Mud that gets into a tracked robot's hull is hosed out through an opening in each side, a slot 160 mm long and 90 mm high with round ends, and a removable lid has to close it. The hull's side is 10 mm thick and has six M8 threads round the slot: measured from its centre, at (±100, 0), (±65, 55) and (±65, −55) mm. A track belt runs 55 mm away from the hull's side, so the lid and its bolt heads must stay within that gap, and it meets stones, mud and hose water; 60 a year.

Nothing loads this lid but stones and water, so it is a flat plate of mild steel, 4 mm thick, laser-cut and painted. With a 5.3 mm bolt head on top it stands 9.3 mm off the hull, well inside the 55 mm gap.

Its outline is a taut band round the six bolts, 14 mm outside their centres, which makes it 228 × 138 mm. It overlaps the slot by at least 23 mm all round, with no sharp corner to catch mud. The 9 mm holes let the M8 bolts find threads that were drilled separately. The plate is symmetrical, so it fits either side of the hull and either way up.

The part in FreeCAD (millimetres):

```python
"""Hull cover."""

import math
import FreeCAD as App
import Part
from FreeCAD import Vector

CLEAR = {3: 3.4, 4: 4.5, 5: 5.5, 6: 6.6, 8: 9, 10: 11, 12: 13.5, 16: 17.5}
COVER_PLATE_T = 4
COVER_PLATE_BOLTS = [(100, 0), (65, 55), (-65, 55), (-100, 0), (-65, -55), (65, -55)]


def sin(angle):
    return math.sin(math.radians(angle))


def cos(angle):
    return math.cos(math.radians(angle))


def belted(*circles):
    """The outline of a taut band round circles (x, y, radius), listed anticlockwise."""
    normals = []
    for (x0, y0, r0), (x1, y1, r1) in zip(circles, circles[1:] + circles[:1]):
        normals.append(math.degrees(math.atan2(y1 - y0, x1 - x0) - math.acos((r0 - r1) / math.hypot(x1 - x0, y1 - y0))))
    rim = lambda c, a: Vector(c[0] + c[2] * cos(a), c[1] + c[2] * sin(a), 0)
    outline = []
    for k, c in enumerate(circles):
        a, b = normals[k - 1], normals[k]
        outline.append(Part.Arc(rim(c, a), rim(c, a + (b - a) % 360 / 2), rim(c, b)).toShape())
        outline.append(Part.LineSegment(rim(c, b), rim(circles[(k + 1) % len(circles)], b)).toShape())
    return Part.Face(Part.Wire(outline))


cover = belted(*[(*bolt, 14) for bolt in COVER_PLATE_BOLTS]).extrude(Vector(0, 0, COVER_PLATE_T))
for x, y in COVER_PLATE_BOLTS:
    cover = cover.cut(Part.makeCylinder(CLEAR[8] / 2, COVER_PLATE_T + 2, Vector(x, y, -1)))

result = cover
Part.show(result)
```
